A steering shaft's tube ends in this fork, which passes up to 200 Nm to a universal joint. With the joint's centre as datum, the fork holds two needle cups, 15 mm in diameter and 8.5 mm long, outer ends 20 mm out, and a cross 35 mm over its journals that must be put in first; the steel tube, 24.4 mm over the round and 20 mm over two flats that lie square to the cups' axis, has a wall of about 3 mm and ends 29 mm from the centre. The joint bends 42° any way, the tube never has to come off, and 30,000 are made a year for a place open to road salt.

The permanent joint to the tube points to a weld, so the yoke is forged in S355, which welds readily.

A collar of 34 mm diameter reaches to 40 mm from the joint's centre and holds the last 11 mm of the tube. Its broached hole, 24.5 by 20.1 mm, is an easy slip fit and fixes the fork's angle by the flats. The hole runs on past the tube's end to the fork's floor, by about 6 mm at the middle of the flats, where the floor curves into the arms, but by only 1.9 mm at the middle of the rounds, where the floor drafts away. A 2.5 mm fillet, laid from inside the fork, is therefore full on the flats and short of its leg there. At 200 Nm its full throat sees 200,000 / (2 × 379 × 1.77) = about 150 MPa from the torque. The joint, bent by 42°, adds a couple of up to 200 × tan 42° = 180 Nm, which on the weld's section modulus of 725 mm³ makes about 250 MPa more, square to the first. Together they come to about 290 MPa, and a fillet on S355 is good for about 240, so this weld alone would be too weak. A second fillet, of 3 mm, therefore runs all round the tube at the collar's mouth, where the face has at least 4.6 mm for it, and fills the hole's 1 mm lead-in as well. Even alone, that one sees 200,000 / (2 × 484 × 2.12) = 98 MPa and 180,000 / 1,100 = 164 MPa, together about 190 MPa, so the inner one need only shut the gap to road salt. The outer weld also draws in the tube's bore, in which the shaft's bar slides to within 33 mm of the joint's centre, past this weld. The tube's designer is therefore asked to leave the bore as extruded until the yoke is on, and to have it broached to 18.5 by 13 mm after welding, through the empty fork.

The ears leave about 4 mm round each cup, and stand 1 mm beyond it for four staked lugs. Their inner tips are bevelled so that the cross can tilt in. Phosphating follows welding and broaching.

The model, in CadQuery:

```python
"""Tube yoke."""

from math import radians, sqrt, tan
import cadquery as cq

forge_draft = 5
stock = 1
blend_r = 2
ear_r, ear_face, arm, throat, ear_seat_d, ear_chamfer = 11.5, 21, 10.5, 12.5, 25, 0.3
cup_d = 15
cup_top = 20
tip_bevel, tip_relief = 30, 16.5  # inside the ears' tips, to let the cross roll in
stake_w, stake_reach = 2, 0.6
lead_in = 1
crown = 23
collar_r, collar_end, yoke_floor, yoke_half, yoke_belly = 17, 40, 26, 18.5, 24
tube_seat = (24.5, 20.1)


def outline(corners):
    """A closed wire through corners (x, y) or (x, y, radius)."""
    points = [cq.Vector(c[0], c[1], 0) for c in corners]
    face = cq.Face.makeFromWires(cq.Wire.makePolygon(points, close=True))
    for point, (x, y, *radius) in zip(points, corners):
        if radius:
            corner = min(face.Vertices(), key=lambda v: (v.Center() - point).Length)
            face = face.fillet2D(radius[0], [corner])
    return face.outerWire()


def mirror_y(corners):
    return corners + [(x, -y, *radius) for x, y, *radius in corners[::-1] if y]


def two_flat(d, flats):
    x, y = sqrt(d**2 - flats**2) / 2, flats / 2
    return (
        cq.Workplane("XY")
        .moveTo(x, -y)
        .threePointArc((d / 2, 0), (x, y))
        .lineTo(-x, y)
        .threePointArc((-d / 2, 0), (-x, -y))
        .close()
        .val()
    )


def section(plane, wire):
    """A wire drawn on a plane, ready to extrude or revolve."""
    return cq.Workplane(plane).add(wire.moved(plane.location)).toPending()


def tapered(plane, wire, height, taper):
    """A wire on a plane, drawn out to height with its sides leaning in by taper."""
    inset = abs(height) * tan(radians(taper))
    end = wire.offset2D(-inset, "intersection")[0].moved(cq.Location((0, 0, height)))
    return cq.Workplane(obj=cq.Solid.makeLoft([wire, end]).moved(plane.location))


def turned(corners):
    """A section of (radius, z), revolved about z."""
    return section(cq.Plane.named("XZ"), outline(corners)).revolve(360, (0, 0), (0, 1))


def turned_x(corners):
    """A section of (x, radius), revolved about x."""
    return section(cq.Plane.named("XY"), outline(corners)).revolve(360, (0, 0), (1, 0))


def grown(size, by):
    return [across + 2 * by for across in size]


def countersink(plane, mouth):
    """A 45 degree lead-in, from the outline mouth down into a hole."""
    return tapered(plane, mouth, -2 * lead_in, 45)


def drafted(corners, taper=forge_draft):
    plane, wire = cq.Plane.named("XZ"), outline(mirror_y(corners))
    return tapered(plane, wire, 25, taper).union(tapered(plane, wire, -25, taper))


def side_trim(corners):
    return section(cq.Plane.named("XY"), outline(mirror_y(corners))).extrude(30, both=True)


def ear_bosses():
    return turned(mirror_y([(0, crown + 0.2), (-ear_r, crown + 0.2, 4)]))


def draft_ends(end):
    return drafted([(-2 * ear_r, crown), (end, crown)])


def fork_opening(corners):
    run = (tip_relief - throat) / tan(radians(tip_bevel))
    return drafted(
        [(-2 * ear_r, tip_relief), (-run, tip_relief, 6), (0, throat, 4), *corners],
        -forge_draft,
    )


def new_edges(body, *sources):
    """The edges of body that lie on no edge of the solids it was made from."""
    old = cq.Compound.makeCompound([e for s in sources for e in s.edges().vals()])

    def is_new(edge):
        points = [edge.positionAt(t) for t in (0.3, 0.5, 0.7)]
        return any(old.distance(cq.Vertex.makeVertex(p.x, p.y, p.z)) > 1e-3 for p in points)

    return body.edges().filter(is_new)


def cup_seats(yoke, seat_d, staked):
    """Both ears are faced, reamed in line and chamfered; four lugs are staked over each cup."""
    depth = (ear_face - cup_top) / 2
    bore = cq.Workplane("XY").circle(cup_d / 2).extrude(1.5 * ear_face, both=True)
    facing = cq.Workplane("XY", origin=(0, 0, ear_face)).circle(seat_d / 2).extrude(5)
    chamfer = cq.Workplane(
        obj=cq.Solid.makeCone(
            cup_d / 2,
            cup_d / 2 + ear_chamfer,
            ear_chamfer,
            cq.Vector(0, 0, ear_face - ear_chamfer),
        )
    )
    yoke = yoke.cut(bore)
    for tool in (facing, chamfer):
        yoke = yoke.cut(tool).cut(tool.mirror("XY"))
    if staked:
        lugs = (
            cq.Workplane("XY", origin=(0, 0, cup_top))
            .polarArray(cup_d / 2, 45, 360, 4)
            .rect(2 * stake_reach, stake_w)
            .extrude(depth)
        )
        notches = lugs.translate((0, 0, depth))
        yoke = yoke.union(lugs).union(lugs.mirror("XY"))
        yoke = yoke.cut(notches).cut(notches.mirror("XY"))
    return yoke


def forge_tube_yoke():
    end = collar_end + 3 * stock

    block = drafted([(0, crown - 1), (2 * end, crown - 1)])
    sides = side_trim([(0, arm), (15.5, arm, 10), (24, yoke_half, 5), (2 * end, yoke_half)])
    yoke = block.intersect(sides)
    yoke = (
        new_edges(yoke, block, sides)
        .filter(lambda e: 2 < e.positionAt(0.5).x < 2 * end - 3)
        .fillet(3)
    )

    blank = yoke
    collar = turned_x([
        (-1, 0),
        (end, 0),
        (end, collar_r, 4),
        (yoke_floor + 7, collar_r, 2),
        (yoke_floor + 3, yoke_belly, 5),
        (15, 30),
        (-1, 30),
    ])
    yoke = blank.intersect(collar)
    yoke = (
        new_edges(yoke, blank, collar)
        .filter(lambda e: 15 < e.positionAt(0.5).x < yoke_floor + 8 and e.geomType() != "CIRCLE")
        .fillet(blend_r)
    )

    solid_fork = yoke.union(ear_bosses())
    opening = fork_opening([(yoke_floor, throat, 10)])
    yoke = solid_fork.cut(opening)
    yoke = new_edges(yoke, solid_fork, opening).fillet(1)

    return yoke.intersect(draft_ends(end - 0.5))


staked = True

# The tube is welded here with a 3 mm fillet, and inside the fork with one of 2.5 mm
collar_face = cq.Plane.named("YZ", (collar_end, 0, 0))

yoke = forge_tube_yoke()
yoke = yoke.cut(cq.Workplane(collar_face).rect(2 * yoke_belly, 2 * yoke_belly).extrude(4 * stock))
yoke = cup_seats(yoke, ear_seat_d, staked)
yoke = yoke.cut(section(cq.Plane.named("YZ"), two_flat(*tube_seat)).extrude(collar_end))
yoke = yoke.cut(countersink(collar_face, two_flat(*grown(tube_seat, lead_in))))

result = yoke
```
